A headlight of 104 × 28 × 6 mm with rounded ends has to sit on a curved 0.8 mm panel of a small aircraft, and this housing joins the two. In the craft's coordinates (x right as seen from in front, y aft, z up) the lamp's centre is at (112,−230,108) and it faces forward, 50° from vertical; it has two M3 threads in its back, 60 mm apart and 5.5 mm deep, reached with a key from inside the panel, through a 7 mm hole in it in line with each thread. The panel's outline runs through tangent circles (x,y,radius) (155,−190,72), (282,310,40) and hollow (0,1225,900) at z = 52, and rises in a quarter ellipse to (150,−50,40), (258,236,28) and hollow (0,925,700) at z = 116, with a 12 mm lead hole at (112,−222); two are needed yearly.

One side must fit a doubly curved panel and the other a flat lamp at 50°. At two a year that calls for printing: PA12 powder needs no tool and no supports inside the hollow.

The face is a rounded slot of 148 × 44 mm with its edge rounded to 3 mm. The lamp drops into a seat 3 mm deep with 0.3 mm of play all round. Behind it is a 3 mm floor with two 3.4 mm holes, so an M3 × 8 screw from inside gets 5 mm into the lamp's thread.

The rest is hollowed to 1.6 mm walls, and their lower edge is trimmed to the panel with 0.15 mm for glue. An 11.4 mm spigot enters the panel's lead hole and locates the pod, and a 6 mm bore through it takes the lead.

The part in FreeCAD (millimetres):

```python
"""Headlight pod right."""

import math

import FreeCAD as App
import Part
from FreeCAD import Vector

HOLE = {3: 3.4, 4: 4.5, 5: 5.5, 8: 9}  # clearance holes
BOND = 0.15  # glue line
TOP = 56
SKIRT, LEAN = 4, 1  # each shell's form runs on past its rim, with this draft
HUMP_RIM = [(155, -190, 72), (282, 310, 40), (0, 1225, -900)]
HUMP_CROWN = [(150, -50, 40), (258, 236, 28), (0, 925, -700)]
HUMP = (HUMP_RIM, HUMP_CROWN, TOP - SKIRT, 116)
PASS_D = 12  # the panel's lead hole, which the spigot enters
POD_WALL = 1.6
HEADLIGHT_AT, HEADLIGHT_TILT = (112, -230, 108), 50
HEADLIGHT, BEZEL = (104, 28, 6), (148, 44)
HEADLIGHT_SUNK = 3
HEADLIGHT_FLOOR = 3
HEADLIGHT_SCREWS = 60


def both(half):
    """The circles of a whole outline, anticlockwise, from those of its right half."""
    return half + [(-x, y, r) for x, y, r in reversed(half) if x]


def belt(circles, inset=0.0):
    """The closed outline of arcs and tangents round the circles, moved in by inset."""
    ways = [
        math.atan2(b[1] - a[1], b[0] - a[0]) - math.acos((a[2] - b[2]) / math.dist(a[:2], b[:2]))
        for a, b in zip(circles, circles[1:] + circles[:1])
    ]

    def on(c, way):
        return Vector(c[0] + (c[2] - inset) * math.cos(way), c[1] + (c[2] - inset) * math.sin(way), 0)

    edges = []
    for k, c in enumerate(circles):
        turn = (ways[k] - ways[k - 1]) % math.tau - math.tau * (c[2] < 0)
        edges.append(Part.Arc(on(c, ways[k - 1]), on(c, ways[k - 1] + turn / 2), on(c, ways[k])).toShape())
        edges.append(Part.LineSegment(on(c, ways[k]), on(circles[(k + 1) % len(circles)], ways[k])).toShape())
    return Part.Wire(edges)


def flank(shell, share, wall):
    """A shell's flank is a quarter ellipse from rim (share 0) to flat (1): its circles there, the wall's inset and the height."""
    rim, flat, foot, top = shell
    up, lean, turn = math.copysign(1, top - foot), math.radians(LEAN), math.radians(LEAN + (90 - LEAN) * share)
    inward = 1 - math.cos(turn) / math.cos(lean)
    rise = (math.sin(turn) - math.sin(lean)) / (1 - math.sin(lean))
    circles = [tuple(a + (b - a) * inward for a, b in zip(p, q)) for p, q in zip(rim, flat)]
    return circles, wall * (1 - inward), foot + (top - up * wall - foot) * rise


def mound(shell, wall=0.0):
    """A shell's outer body; with wall, the room inside it."""
    sections = []
    for k in range(9):
        circles, inset, z = flank(shell, k / 8, wall)
        sections.append(belt(both(circles), inset).translated(Vector(0, 0, z)))
    return Part.makeLoft(sections, True, False, False, 8)


def slot(length, width, depth, x=0, z=0):
    """A round-ended block, centred on x, from z down by depth."""
    r = width / 2
    a = length / 2 - r
    outline = Part.Wire([
        Part.LineSegment(Vector(x - a, -r, z), Vector(x + a, -r, z)).toShape(),
        Part.Arc(Vector(x + a, -r, z), Vector(x + a + r, 0, z), Vector(x + a, r, z)).toShape(),
        Part.LineSegment(Vector(x + a, r, z), Vector(x - a, r, z)).toShape(),
        Part.Arc(Vector(x - a, r, z), Vector(x - a - r, 0, z), Vector(x - a, -r, z)).toShape(),
    ])
    return Part.Face(outline).extrude(Vector(0, 0, -depth))


HEADLIGHT_WIRE = (HEADLIGHT_AT[0], HEADLIGHT_AT[1] + 8)
HEADLIGHT_FACE = App.Placement(Vector(*HEADLIGHT_AT), App.Rotation(Vector(1, 0, 0), HEADLIGHT_TILT)).toMatrix()

# The hollow pod, drawn with the headlight's face on XY
pod = slot(*BEZEL, 60, x=6)
pod = pod.makeFillet(3, [e for e in pod.Edges if abs(e.CenterOfMass.z) < 1e-3])
pod = pod.cut(slot(*(size - 2 * POD_WALL for size in BEZEL), 60, x=6, z=-HEADLIGHT_SUNK - HEADLIGHT_FLOOR))
pod = pod.transformed(HEADLIGHT_FACE)
pod = pod.cut(mound(HUMP, -BOND))

# Spigot
pod = pod.fuse(Part.makeCylinder(PASS_D / 2 - 0.3, 26, Vector(*HEADLIGHT_WIRE, HEADLIGHT_AT[2] - 2 - 26)))

# Headlight seat, lead hole and screw holes
seat = slot(HEADLIGHT[0] + 0.6, HEADLIGHT[1] + 0.6, HEADLIGHT_SUNK)
pod = pod.cut(seat.transformed(HEADLIGHT_FACE))
pod = pod.cut(Part.makeCylinder(3, 40, Vector(*HEADLIGHT_WIRE, HEADLIGHT_AT[2] + 8 - 40)))
for x in (-HEADLIGHT_SCREWS / 2, HEADLIGHT_SCREWS / 2):
    screw = Part.makeCylinder(HOLE[3] / 2, 10, Vector(x, 0, -10))
    pod = pod.cut(screw.transformed(HEADLIGHT_FACE))

result = pod.removeSplitter()
Part.show(result)
```
